The middle tine of an excavator's rake also carries the pivot of the linkage that drives the jaw. Positions are (y rearward, z up) in mm from the jaw's pivot.

- Tip at about (354, −887). A raking force of 80 kN pushes it rearward at (383, −835).
- Top rear: welded under a deck whose underside falls from (650, −2) to z = −62 near y = 773, then runs level to y = 920. The tine stops at y = 892, where a 10 mm back plate begins; it is welded to the top 260 mm of the tine's back.
- A guard plate lies on it at z = −14, between y = 365 and the deck.
- Linkage pivot: a boss of 85 mm diameter at (82, −81), loaded with about 331 kN, mostly upward, when the jaw grips shut. Two 25 mm plates, one on each side, share this.
- A cross beam 30 mm thick, from y = 335 to 365, passes over it and must lock into it down to z = −60.
- When the jaw is shut, a tube of 100 mm diameter rests at (156, −160).
- When the jaw is open, the linkage's link lies close over the nose, with round ends of R44 at (242, 39) and R52.5 at (79, 52).
- Abrasive soil and stones. 150 a year.

One piece has to reach from the tip to the linkage's boss, so I cut it whole from 25 mm wear plate. A joint between tine and nose would lie in the path of both loads.

The tine is a curved hook that deepens upward. The hook's weakest section is 160 mm deep, 340 mm above the load: 80 kN × 0.34 m on 25 × 160²/6 = 107,000 mm³ gives 255 MPa, which the curve raises to about 300 MPa at the inner edge. The nose works harder. Under the cross beam's slot the three plates are at least 125 mm deep, and the boss pulls upward 0.25 m ahead of it: 331 kN × 0.25 m on 75 × 125²/6 = 195,000 mm³ gives about 420 MPa. At 450 HB the plate yields at about 1,100 MPa, so it takes both with a good margin and resists wear.

The nose closes round the boss as a full eye of R52.5, so the pivot can't pull out of an open seat. Its 85.4 mm hole lets the turned boss slide in for welding. Behind the eye, the lower edge arches with R56 over the shut jaw's tube and clears it by about 2.5 mm. A slot 31 mm wide, open at the top and ending at z = −60, takes the cross beam as a half-lap. The laser cuts all of this in one pass.

The part in FreeCAD (millimetres):

```python
"""Centre tine, drawn flat: X is y and Y is z from the jaw's pivot, and the plate's thickness runs along Z from 0."""

import math
import FreeCAD as App
import Part
from FreeCAD import Vector

PIVOT_Z = 887  # jaw pivot above the rake's tips
D = (82, -81)  # linkage pivot
BOSS_D, BOSS_EYE_R = 85, 52.5  # boss at D, and the closed eye round it
WELD_PLAY = 0.38  # of a drawn tube or bright bar that is welded into a cut hole
TINE_T = 25
DECK_T = 12
DECK_R = 36
DECK_LOW, DECK_HIGH = -62, 42  # its underside
DECK_FOLDS = [(560, DECK_HIGH), (773, DECK_LOW)]
DECK_NOTCH = 100  # cut away under the cylinder to so far down its slope
BACK_TOP = (892, DECK_LOW)
TINE_BACK, THROAT = (335, -396, 480), (290, -463, -360)
TINE_TIP = [(383, -835), (349, -880), (354, -PIVOT_Z), (392, -885)]
KEEL_TOP = -14
KEEL_LAP = -60
KEEL_NOSE = [(241, 37, -48), (150, -25, 50), (*D, BOSS_EYE_R), (161, -161, -56)]  # dips under the link, and arches over the shut jaw's tube
CENTRE_TINE_NOSE = [(300, KEEL_TOP), *KEEL_NOSE, (295, -145, 50), (345, -495, -300)]
BEAM_T = 30
BEAM_Y = 335
BEAM_TOP = 55
PLATE_GAP = 1


def polar(centre, length, degrees):
    return (centre[0] + length * math.cos(math.radians(degrees)), centre[1] + length * math.sin(math.radians(degrees)))


def tangent(a, b):
    """The straight from one corner or round to the next: its two ends and its heading."""
    ra, rb = (s[2] if len(s) > 2 else 0 for s in (a, b))
    heading = math.degrees(math.atan2(b[1] - a[1], b[0] - a[0]) - math.asin((rb - ra) / math.dist(a[:2], b[:2])))
    return polar(a, ra, heading - 90), polar(b, rb, heading - 90), heading


def outline(stations):
    """A face whose edge runs anticlockwise through corners and round rounds, with straights between them."""
    straights = [tangent(a, b) for a, b in zip(stations, stations[1:] + stations[:1])]
    edges = []
    for station, before, after in zip(stations, straights[-1:] + straights, straights):
        start, end = Vector(*after[0], 0), Vector(*after[1], 0)
        if len(station) > 2:
            way = math.copysign(1, station[2])
            sweep = way * (way * (after[2] - before[2]) % 360)
            middle = polar(station, station[2], before[2] + sweep / 2 - 90)
            edges.append(Part.Arc(Vector(*before[1], 0), Vector(*middle, 0), start).toShape())
        edges.append(Part.LineSegment(start, end).toShape())
    return Part.Face(Part.Wire(edges))


DECK_SLOPE = tangent(*DECK_FOLDS)[2]
BEND_R = DECK_R + DECK_T
# The lower fold's round, from the slope to the level rear of the deck
UNDER_DECK = (*polar(DECK_FOLDS[1], BEND_R / math.cos(math.radians(DECK_SLOPE / 2)), DECK_SLOPE / 2 + 90), -BEND_R)
NOTCH_END = polar(DECK_FOLDS[0], DECK_NOTCH, DECK_SLOPE)
stations = [*TINE_TIP, TINE_BACK, BACK_TOP, UNDER_DECK, NOTCH_END, (NOTCH_END[0], KEEL_TOP), *CENTRE_TINE_NOSE, THROAT]
thickness = TINE_T

plate = outline(stations).extrude(Vector(0, 0, thickness))
boss_hole = Part.makeCylinder((BOSS_D + WELD_PLAY) / 2, thickness, Vector(*D, 0))
beam_slot = Part.makeBox(
    BEAM_T + PLATE_GAP, BEAM_TOP - KEEL_LAP, thickness,
    Vector(BEAM_Y - PLATE_GAP / 2, KEEL_LAP, 0),
)

result = plate.cut(boss_hole).cut(beam_slot)
Part.show(result)
```
